The nose of a small toy car rests on a swivelling caster, whose bush is pressed into a 2.5 mm plywood deck. The deck alone is too thin for it, and needs local backing underneath.

Datum: the swivel axis, with x toward the tail.

- The bush has a 5 mm spigot, 5 mm long, which starts at the deck's top face, where its edge is chamfered 0.3 mm. Its 8 mm flange seats below. The deck's hole is 4.9 mm.
- The caster puts 285 N·mm of tilting moment on the bush.
- A circuit board on the deck is held by two 2.3 mm tapping screws at x −12.3, y ±19.1. They reach 4.4 mm below the deck's top, and the deck has 1.8 mm pilot holes.
- Two 2.4 mm deck holes at x 0, y ±7.3 stay open.
- Solder joints need the deck's windows free from x −19.2 forward.
- Indoor use; 30,000 a year. We fit it before packing.

The bush's spigot settles the thickness: 5 mm less the 2.5 mm deck leaves 2.5 mm, so this is laser-cut from the deck's own plywood sheet and glued under it. In the deck alone the spigot, less its chamfer, would press on the wood with 6 × 285 / (5 × 2.2²) = 71 MPa. With both sheets it bears over 4.7 mm, and that gives 15 MPa.

The same piece reaches forward to the board's screws, which then bite over their full 4.4 mm and end 0.6 mm inside the wood. That sets the outline: 22 mm wide behind the bush, 52 mm wide at the screws, and 27 mm long. Its front edge stops 0.5 mm short of the solder windows. The corners have a 2 mm radius.

All five holes repeat the deck's: 4.9 mm for a press fit on the bush, 1.8 mm pilots, and the two 2.4 mm holes. Pins through matching holes line the two sheets up while the glue sets.

The model, in FreeCAD:

```python
"""Doubler. x = 0 lies 77.3 mm behind the swivel axis, toward the tail; z = 0 is the underside."""

import FreeCAD as App
import Part
from FreeCAD import Vector

PLY = 2.5  # basswood model plywood
BUSH_GRIP = 0.1
SCREW_HOLE, PILOT_HOLE = 2.4, 1.8
DECK_CORNER_R = 2
DOUBLER_HALF = [(-69, 11), (-83, 26), (-96, 26)]
SWIVEL_X = -77.3
CHEEK_Y = 7.3
BUSH_D = 5
BOARD_X = -95.4
BOARD_SCREW_AT = (5.8, 19.1)
SIDES = (-1, 1)


def both_sides(x, y):
    return [(x, side * y) for side in SIDES]


def nose_holes():
    """The holes that pass through both deck and doubler."""
    holes = [Part.makeCylinder((BUSH_D - BUSH_GRIP) / 2, PLY + 2, Vector(SWIVEL_X, 0, -1))]
    for x, y in both_sides(SWIVEL_X, CHEEK_Y):  # over the caster's upper screws
        holes.append(Part.makeCylinder(SCREW_HOLE / 2, PLY + 2, Vector(x, y, -1)))
    for x, y in both_sides(BOARD_X + BOARD_SCREW_AT[0], BOARD_SCREW_AT[1]):
        holes.append(Part.makeCylinder(PILOT_HOLE / 2, PLY + 2, Vector(x, y, -1)))
    return holes


outline = DOUBLER_HALF + [(x, -y) for x, y in reversed(DOUBLER_HALF)]
points = [Vector(x, y, 0) for x, y in outline]
doubler = Part.Face(Part.makePolygon(points + points[:1])).extrude(Vector(0, 0, PLY))
corners = [e for e in doubler.Edges if e.BoundBox.ZLength > PLY / 2]
doubler = doubler.makeFillet(DECK_CORNER_R, corners)
doubler = doubler.cut(nose_holes())

result = doubler
Part.show(result)
```
